This fixed foot carries a robot arm on its first reducer and takes in its cables (1,000 a year). From the axis at the underside, x forward, z up, in mm: four M16 on 335×335 and two 12 mm pins at (−60, −172) and (60, 172); the reducer at z 134 (160 pilot, nine M12 on 118, a 6 pin at x 59), whose 250 case turns above z 141, with a 55 cable tube from the deck up through it; a cable panel of 117×138 and a battery panel of 70×138 at x −298, z 81, y 35.5 and −59; a stop lever on a 23 pin along x at z 52, x 155, and two buffers whose backs stand 75 from the lever's centre line, 78 up it, when it tips 21 degrees. A dog on the arm sweeps radii 157 to 180 above z 152. The shoulder's drive tips the foot with 3,000 N m, and the shoulder's own stop with 14,000 N m (80 kN at 0.176 m); the stop lever loads one buffer with 97 kN.

The 97 kN on a buffer decides the shape. Each buffer is backed by a cast buttress that leans with the tipped lever and leads the blow down into the foot. Cast iron gives such mass and stiffness cheaply, and at 1,000 a year a sand mould with one core pays.

The body is a drum with walls of about 13 mm on a 375 mm square foot, 25 mm thick. The shoulder's stop, with 14,000 N m, puts 14,000 / (2 × 0.335) = 21 kN on each M16, which is little beside the 80 kN that one of class 8.8 clamps with. A 22 mm deck carries the reducer. Its M12 screws go in from below, and the tube's bore is cut in the same deck. The shoulder's stop pulls the hardest loaded of the nine with 4 × 14,000 / (9 × 0.118) = 53 kN. One of class 8.8 clamps with only 42 kN, so they must be of class 12.9, which clamps with 70 kN. Outside the reducer's seat the deck is only 16 mm thick. As a plate clamped at its rim, 139 in radius, round a stiff middle of 91, it is bent there with about 0.6 × 14,000,000 / (139 × 16²) = 236 MPa. Grey iron of 250 MPa can crack at that, so the base must be cast in ductile iron, such as EN-GJS-500-7, which yields at 320 MPa. Round the deck a well gives the reducer's case room to turn, and an 8 mm hole drains it.

A box at the rear takes the panels. Its roof is cut down to z 148 where the dog passes, 4 mm clear. The drum has 2 degrees of draft, and the machined faces 4 mm of stock.

The part in build123d (millimetres):

```python
"""Base."""

import math
from functools import cache
from types import SimpleNamespace as Sizes
from build123d import *

def circle(diameter, count, start=0.0):
    """Points evenly spaced on a bolt circle."""
    return [polar(diameter / 2, start + 360 * k / count) for k in range(count)]


def polar(radius, angle):
    return radius * math.cos(math.radians(angle)), radius * math.sin(math.radians(angle))


def corners(width, height):
    return [(sx * width / 2, sy * height / 2) for sx, sy in ((1, 1), (-1, 1), (-1, -1), (1, -1))]


DRAFT = 2
IRON_STOCK = 4
LEAD_IN = 0.5
PITCH = {3: 0.5, 4: 0.7, 5: 0.8, 6: 1, 8: 1.25, 10: 1.5, 12: 1.75, 16: 2}  # ISO 261
CLEAR = {3: 3.4, 4: 4.5, 5: 5.5, 6: 6.6, 8: 9, 10: 11, 12: 13.5, 16: 18}  # ISO 273
DOWEL = 6
DOWEL_DEPTH = 7
DRILL_POINT = 0.3  # the length of a 118 degree point, over the diameter
MARK, MARK_DEEP = 3, 1  # two dimples face each other across each joint at its zero
J1_REDUCER = Sizes(flange=250, thick=22, bolts=circle(230, 12, 15), screw=10, body=199, depth=33, output=160, face=40, bore=70,
                   out_bolts=circle(118, 9, 20), out_screw=12, dowel=(59, 0), groove=88)  # hollow cycloidal
SPIGOT = 4  # how deep a main reducer's output sits in its link
GREASE_PLUG = Sizes(d=10, pitch=1, long=7, high=1)  # DIN 906 M10 x 1
J1_BUFFER = Sizes(long=60, wide=36, high=60, back=5, ear=14, bolts=[(37, -5.5), (37, 5.5)], thread=9)  # a second steel plate is its face
FOOT, FOOT_THICK, FOOT_SEAT, FOOT_BOLTS, FOOT_SPOT = 375, 25, 23, corners(335, 335), 34
FOOT_PIN, FOOT_PINS = Sizes(d=12, shank=16, head=14), [(-60, -172), (60, 172)]  # locate the foot on its stand
EYE_BOLTS, EYE_THREAD, EYE_SPOT = corners(220, 336), 12, 32  # for four DIN 580 eye bolts, which come out after lifting
BASE_R, BASE_HIGH, BASE_WALL, WELL_Z = 156, 178, 12, 130
DECK_UNDER = 112
DECK_Z = 134
DECK_BOSS = 180
DRAINS = circle(236, 6, 30)
WEEP, WEEP_Z = 8, 134.5  # the reducer's well drains outward
BOX_X, BOX_WIDE, BOX_HIGH = -298, 204, 160
BOX_WINDOWS, WINDOW_HIGH = [(94, 35.5), (52, -59)], 110  # width and place; a bar stands behind the joint of the two plates
PANEL, PANEL_Y, HATCH, HATCH_Y = (117, 138), 35.5, (70, 138), -59  # the connector plate, and the battery hatch beside it
PANEL_Z = 81
PANEL_THREAD = 11
PANEL_BOLTS, HATCH_BOLTS = [[(y + u, v) for u, v in corners(wide - 14, high - 14)] for (wide, high), y in ((PANEL, PANEL_Y), (HATCH, HATCH_Y))]
EARTH_R, EARTH_ANGLE = 83, -143  # the earth screw under the deck
EARTH_AT = polar(EARTH_R, EARTH_ANGLE)
LEVER = Sizes(x=157, z=52, thick=25, hub=25, half=15, neck=110, head=28, tip=126, swing=21, bore=25)  # the J1 stop tips over, so that the turret has its full turn
STOP_RIB = Sizes(r=78, top=142, back=134, root=60, bevel=(16, 10))  # its seat leans with the tipped lever, and leads the blow down into the foot
PIVOT_PAD, PIVOT_X, PIVOT_SEAT, PIVOT_DEEP = (64, 84), 155.4, 23, 40
DOG_WAY = Sizes(r=186, z=148)  # the turret's dog passes over the connector box
GREASE_OUTLET = Sizes(angle=-80, z=122, face=152, r=35, end=34, d=8, sump=79, deep=3, rib=24, thread=12)  # from under the J1 reducer, through the deck to the base's side
GUARD = 55
UP, DOWN, LEFT, RIGHT, FRONT, BACK = (0, 0, 1), (0, 0, -1), (0, 1, 0), (0, -1, 0), (1, 0, 0), (-1, 0, 0)
CUT = Mode.SUBTRACT


def facing(way, x=0.0, y=0.0, z=0.0):
    """The plane through a point that looks one of the six ways."""
    return Plane((x, y, z), x_dir=LEFT if way[0] else FRONT, z_dir=way)


def turn(plane, angle):
    return Plane(plane.location * Rot(0, 0, angle))


def on(plane, points):
    return [Plane(plane.location * Pos(u, v)) for u, v in points]


def within(plane, inner):
    return Plane(plane.location * inner.location)


def lean(depth):
    return abs(depth) * math.tan(math.radians(DRAFT))


def outline(points):
    """A sketch through corners (u, v) or (u, v, radius)."""
    way = 1 if sum(a[0] * b[1] - a[1] * b[0] for a, b in zip(points, [*points[1:], points[0]])) > 0 else -1
    with BuildSketch() as sketch:
        with BuildLine():
            Polyline(*[p[:2] for p in points[::way]], close=True)
        make_face()
        for u, v, radius in (p for p in points if len(p) > 2 and p[2]):
            fillet(sketch.vertices().sort_by_distance((u, v, 0))[0], radius)
    return sketch.sketch.face()


def rounded(width, height, radius, u=0.0, v=0.0):
    return outline([(u + a, v + b, radius) for a, b in corners(width, height)])


def discs(points, diameter):
    with BuildSketch() as sketch:
        with Locations(*points):
            Circle(diameter / 2)
    return sketch.sketch


def spin(profile, plane=Plane.XY, mode=Mode.ADD):
    """Revolves (radius, height) corners about the plane's normal."""
    return revolve(Plane(plane.origin, plane.x_dir, -plane.y_dir) * outline(profile), Axis(plane.origin, plane.z_dir), mode=mode)


def pad(sketch, plane, high, mode=Mode.ADD, taper=0.0):
    """Extrudes a sketch from the plane, along its normal or against it."""
    return extrude(plane * sketch, amount=abs(high), dir=plane.z_dir * math.copysign(1, high), taper=taper, mode=mode)


def drill(plane, points, diameter, depth):
    pad(discs(points, diameter), plane, -depth, CUT)


def spot(plane, points, diameter, high=IRON_STOCK + 4):
    """Machines a round face down to the plane."""
    pad(discs(points, diameter), plane, high, CUT)


def seat(plane, diameter, depth, lead_in=LEAD_IN):
    """A fitting bore with its lead-in."""
    r = diameter / 2
    spin([(0, 0), (r + lead_in, 0), (r, -lead_in), (r, -depth), (0, -depth)], plane, CUT)


def pointed_hole(plane, diameter, depth):
    spin([(0, 1), (diameter / 2, 1), (diameter / 2, -depth), (0, -depth - DRILL_POINT * diameter)], plane, CUT)


def tap(plane, points, size, depth, pitch=None):
    """Blind threads, with the core hole three pitches deeper."""
    pitch = pitch or PITCH[size]
    drill(plane, points, size, depth)
    drill(plane, points, round(size - pitch, 1), depth + 3 * pitch)


def zero_marks(*planes):
    for plane in planes:
        pointed_hole(plane, MARK, MARK_DEEP)


CENTRE = [(0, 0)]
PANEL_FACE, DECK, UNDER_DECK = facing(BACK, BOX_X, 0, PANEL_Z), facing(UP, z=DECK_Z), facing(DOWN, z=DECK_UNDER)
PIVOT_FACE, BASE_MARK, WEEP_FACE = facing(FRONT, PIVOT_X, 0, LEVER.z), facing(RIGHT, 0, -150, 170), facing(RIGHT, 0, -BASE_R, WEEP_Z)
J1_BUFFERS = [within(turn(facing(FRONT, LEVER.x, 0, LEVER.z), -side * LEVER.swing), Plane((side * (LEVER.half + J1_BUFFER.high), STOP_RIB.r, LEVER.thick / 2), LEFT, (-side, 0, 0))) for side in (1, -1)]
OUTLET_FACE = within(turn(Plane.XY, GREASE_OUTLET.angle), facing(FRONT, GREASE_OUTLET.face, 0, GREASE_OUTLET.z))


def stop_ribs():
    """The buttresses behind the J1 buffers."""
    middle, low, front = J1_BUFFERS[0].origin, FOOT_THICK - 1, FOOT / 2 - 2
    toe, brow = [middle.Y + (z - middle.Z) * math.tan(math.radians(LEVER.swing)) for z in (low, STOP_RIB.top)]
    with BuildPart() as ribs:
        pad(outline([(toe, low), (STOP_RIB.back + lean(STOP_RIB.top), low), (STOP_RIB.back, STOP_RIB.top, 12), (brow, STOP_RIB.top, 2)]), facing(FRONT, front), STOP_RIB.root - front)
        split(bisect_by=Plane((front, 0, low), z_dir=(1, 0, lean(1))), keep=Keep.BOTTOM)
        long, deep = STOP_RIB.bevel
        split(bisect_by=Plane((front - long, STOP_RIB.back + lean(STOP_RIB.top), low), z_dir=(deep, long, lean(long + deep))), keep=Keep.BOTTOM)
        mirror(about=Plane.XZ)
    return ribs.part


@cache
def base_skin():
    sole, top_r = facing(UP, z=-IRON_STOCK), BASE_R - lean(BASE_HIGH)
    box_long = -BOX_X + IRON_STOCK + lean(BOX_HIGH)
    with BuildPart() as skin:
        spin([(0, -IRON_STOCK), (BASE_R, -IRON_STOCK), (top_r, BASE_HIGH, 3), (0, BASE_HIGH)])
        with BuildPart(mode=Mode.PRIVATE) as box:
            pad(rounded(box_long, BOX_WIDE + 4, 18, -box_long / 2), sole, BOX_HIGH + IRON_STOCK, taper=DRAFT)
            fillet(box.faces().sort_by(Axis.Z)[-1].edges(), 8)
        add(box.part)
        fillet(skin.edges(Select.NEW).filter_by(lambda e: e.center().Z > 0), 8)
        spin([(top_r, BASE_HIGH), (top_r + (BASE_R - top_r) * (BASE_HIGH - DOG_WAY.z) / (BASE_HIGH + IRON_STOCK), DOG_WAY.z, 3), (DOG_WAY.r, DOG_WAY.z, 6), (DOG_WAY.r + 16, BASE_HIGH)], mode=CUT)
        with BuildPart(mode=Mode.PRIVATE) as foot:
            pad(rounded(FOOT, FOOT, 20), sole, FOOT_THICK + IRON_STOCK, taper=DRAFT)
        add(foot.part)
        fillet(skin.edges().filter_by(GeomType.CIRCLE).filter_by(lambda e: abs(e.center().Z - FOOT_THICK) < 0.1 and e.radius > 100), 6)
        add(stop_ribs())
        pad(rounded(20, PIVOT_PAD[0], 4, PIVOT_X - 10 - lean(PIVOT_PAD[1] - LEVER.z)), facing(UP, z=PIVOT_PAD[1]), FOOT_THICK - 1 - PIVOT_PAD[1], taper=-DRAFT)  # pad of the stop's pivot
        spin([(0, BASE_HIGH), (top_r - BASE_WALL, BASE_HIGH), (top_r - BASE_WALL - 3, WELL_Z, 6), (DECK_BOSS / 2 + 2, WELL_Z, 4),
              (DECK_BOSS / 2, DECK_Z + SPIGOT + IRON_STOCK), (0, DECK_Z + SPIGOT + IRON_STOCK)], mode=CUT)  # well of the J1 reducer
    return skin.part


@cache
def base_room():
    """The room under the deck and in the connector box."""
    r, inner = BASE_R - BASE_WALL - 1, (BOX_WIDE - 2 * BASE_WALL, BOX_HIGH - 2 * BASE_WALL)
    with BuildPart() as room:
        pad(rounded(*inner, 12), PANEL_FACE.offset(-18), BOX_X + 18)
        spin([(0, DECK_UNDER - IRON_STOCK - 8), (BASE_R - 6, DECK_UNDER - IRON_STOCK - 8, 10), (BASE_R - 6, DOG_WAY.z - BASE_WALL, 4),
              (DOG_WAY.r + 6, DOG_WAY.z - BASE_WALL, 10), (DOG_WAY.r + 30, BASE_HIGH), (0, BASE_HIGH)], mode=CUT)
        spin([(0, -IRON_STOCK), (r, -IRON_STOCK), (r - lean(DECK_UNDER), DECK_UNDER + 2, 10), (92, DECK_UNDER + 2, 4), (84, DECK_UNDER - IRON_STOCK), (0, DECK_UNDER - IRON_STOCK)])
        for wide, y in BOX_WINDOWS:
            pad(rounded(wide, WINDOW_HIGH, 6, y), PANEL_FACE.offset(-20), 36)
        drill(PIVOT_FACE, CENTRE, PIVOT_PAD[0] - 8, PIVOT_DEEP)
        drill(OUTLET_FACE, CENTRE, GREASE_OUTLET.rib, GREASE_OUTLET.face - GREASE_OUTLET.r)
    return room.part


with BuildPart() as base:
    add(base_skin())
    add(base_room(), mode=CUT)
    split(bisect_by=Plane.XY)
    split(bisect_by=PANEL_FACE, keep=Keep.BOTTOM)
    spot(facing(UP, z=FOOT_SEAT), FOOT_BOLTS, FOOT_SPOT)
    drill(facing(UP, z=FOOT_SEAT), FOOT_BOLTS, CLEAR[16], FOOT_SEAT)
    spot(DECK.offset(SPIGOT), CENTRE, DECK_BOSS + 10)
    seat(DECK.offset(SPIGOT), J1_REDUCER.output, SPIGOT)
    spot(UNDER_DECK, CENTRE, DECK_BOSS + 10)
    seat(UNDER_DECK, GUARD, DECK_Z - DECK_UNDER)
    drill(DECK, J1_REDUCER.out_bolts, CLEAR[12], DECK_Z - DECK_UNDER)
    drill(DECK, [J1_REDUCER.dowel], DOWEL, DOWEL_DEPTH)
    drill(DECK, CENTRE, GREASE_OUTLET.sump, GREASE_OUTLET.deep)
    pointed_hole(*on(DECK, [polar(GREASE_OUTLET.r, GREASE_OUTLET.angle)]), GREASE_OUTLET.d, DECK_Z - GREASE_OUTLET.z)
    pointed_hole(OUTLET_FACE, GREASE_PLUG.d - GREASE_PLUG.pitch, GREASE_OUTLET.face - GREASE_OUTLET.end)
    drill(OUTLET_FACE, CENTRE, GREASE_PLUG.d, GREASE_OUTLET.thread)
    drill(DECK, DRAINS, GREASE_PLUG.d, DECK_Z - DECK_UNDER)  # they take the fixture's screws, and are then tapped and plugged
    drill(WEEP_FACE, CENTRE, WEEP, 28)
    drill(facing(UP, z=FOOT_THICK), FOOT_PINS, FOOT_PIN.d, FOOT_THICK)
    spot(facing(UP, z=FOOT_SEAT), EYE_BOLTS, EYE_SPOT)
    drill(facing(UP, z=FOOT_SEAT), EYE_BOLTS, EYE_THREAD, FOOT_SEAT)
    for plane in J1_BUFFERS:
        tap(plane, J1_BUFFER.bolts, 5, J1_BUFFER.thread)
    drill(PIVOT_FACE.offset(1), CENTRE, PIVOT_SEAT, PIVOT_DEEP + 2)
    zero_marks(BASE_MARK)
    tap(UNDER_DECK, [EARTH_AT], 5, 11)
    tap(PANEL_FACE, PANEL_BOLTS + HATCH_BOLTS, 5, PANEL_THREAD)

result = base.part
```
